Please design the panel that closes one side of the rover's body and frames its clear window. Both sides should use the same piece, so four a year.

All sizes run from the frame's lower front corner. The frame side is 610 mm long and 208 mm high. M5 screws enter the end posts 12.5 and 597.5 mm along, at heights 9, 64, 144 and 199 mm. They enter the rails 155, 305 and 455 mm along, at heights 12.5 and 195.5 mm.

The upper two screws in the front post also hold a lamp bracket, which covers the panel from 2 to 44 mm along. The acrylic pane, 542 × 140 mm, is taped on outside, centred 317 mm along and 100 mm up. A 56 mm axle flange passes through the pane 180 mm along and 108 mm up, and is bolted to the frame, so the panel carries no wheel load. Expect rain, dust and knocks.

With the axle bolted to the frame, this is only a cover and a window frame, so thin sheet will do. I take 5052 aluminium, 1 mm thick, laser-cut and powder coated. With the opening cut out it weighs about 0.17 kg.

The outline follows the frame, 610 × 208 mm. The opening is 526 × 124 mm, which leaves the pane an 8 mm lap all round for its tape. Its corners have a 4 mm radius. The axle flange passes well inside it, so the panel needs no hole of its own there.

The pane's front edge lies 2 mm behind the lamp bracket, so the two never touch.

Fourteen 5.5 mm holes take the M5 screws with play for a welded frame. Two of them serve the lamp bracket. The piece is flat with plain holes and has no handed feature, so one cutting file does both sides.

The model, in OpenSCAD:

```openscad
// Side panel. x runs to the rear and y up; the frame's lower front corner lies at x = -180, y = 152.

$fn = 96;

CLEAR_5 = 5.5;
FRONT_Y = -180;
REAR_Y = 430;
BELLY_Z = 152;
FRAME_H = 208;
TUBE = 25;
MID_Z = BELLY_Z + FRAME_H / 2;
MID_Y = (FRONT_Y + REAR_Y) / 2;
FRAME_L = REAR_Y - FRONT_Y;
RAIL_DY = (FRAME_L - TUBE) / 2;
RAIL_DZ = (FRAME_H - TUBE) / 2;
POST_SIDE_HOLES = [-95, -40, 40, 95];
SIDE_PANEL_HOLES = [-150, 0, 150];
SIDE_T = 1;
WINDOW_Y = 137;
WINDOW_Z = 252;
WINDOW_L = 542;
WINDOW_H = 140;
WINDOW_LAP = 8;
SIDES = [-1, 1];
LAMP_BRACKET_SCREWS = [for (i = [2, 3]) [MID_Y - RAIL_DY, MID_Z + POST_SIDE_HOLES[i]]];
SIDE_SCREWS = concat(
    [for (i = [0, 1]) [MID_Y - RAIL_DY, MID_Z + POST_SIDE_HOLES[i]]],
    [for (z = POST_SIDE_HOLES) [MID_Y + RAIL_DY, MID_Z + z]],
    [for (s = SIDES, y = SIDE_PANEL_HOLES) [MID_Y + y, MID_Z + s * RAIL_DZ]]
);

// Round cut-outs of a flat piece.
module punched(diameter, points) {
    for (p = points)
        translate(p)
            circle(d = diameter);
}

module rounded_rectangle(length, height, radius) {
    offset(r = radius)
        square([length - 2 * radius, height - 2 * radius], center = true);
}

linear_extrude(height = SIDE_T)
    difference() {
        translate([MID_Y, MID_Z])
            rounded_rectangle(FRAME_L, FRAME_H, 1);
        translate([WINDOW_Y, WINDOW_Z])
            rounded_rectangle(WINDOW_L - 2 * WINDOW_LAP, WINDOW_H - 2 * WINDOW_LAP, 4);
        punched(CLEAR_5, concat(SIDE_SCREWS, LAMP_BRACKET_SCREWS));
    }
```
